An aircraft's steered nose leg, an 8 mm shaft, slides freely up through a plastic bush, and this piece has to carry the aircraft on the leg: about 20 N in a hard landing, while it turns with the leg against the bush's 15 mm flange. Below the flange's face there are 10 mm to the floor, and a frame stands 13 mm behind the shaft's axis. The shaft has a flat on its front, 0.5 mm deep and 5 mm long, centred 4 mm below the flange; the piece must be released from the front for service, and twelve are needed a year.

A plain ring with a set screw does this, turned from 6061 bar, reamed and parted off. At 16 mm outside it covers the whole 15 mm flange, so 20 N presses on the plastic with less than 0.2 MPa, and it still clears the frame behind by 5 mm.

The ring is 8 mm long, which leaves 2 mm above the floor. An M3 set screw at mid-length then meets the middle of the shaft's flat. The flat keeps the screw's mark off the bearing surface, and if the screw ever slips, the flat's end stops it after about 1 mm. The thread points forward, where a key reaches it. The bore is reamed to 8.03 mm, so the ring sits square on the shaft. All round edges are broken by 0.3 mm, so none cuts into the flange.

The model, in OpenSCAD:

```openscad
// Leg collar. Origin: on the shaft's axis, at the ring's lower face, 8 mm below the flange's face; z runs up and y forward.

$fn = 96;

RING_D = 16;
RING_L = 8;
REAMED_8 = 8.03;
CHAMFER = 0.3;

// The ring, with both rims of its outside and of its bore chamfered.
module ring() {
    ro = RING_D / 2;
    ri = REAMED_8 / 2;
    c = CHAMFER;
    rotate_extrude()
        polygon([
            [ri + c, 0],
            [ro - c, 0],
            [ro, c],
            [ro, RING_L - c],
            [ro - c, RING_L],
            [ri + c, RING_L],
            [ri, RING_L - c],
            [ri, c]
        ]);
}

difference() {
    ring();
    translate([0, 0, RING_L / 2])
        rotate([-90, 0, 0])
            cylinder(d = 3, h = RING_D);  // M3
}
```
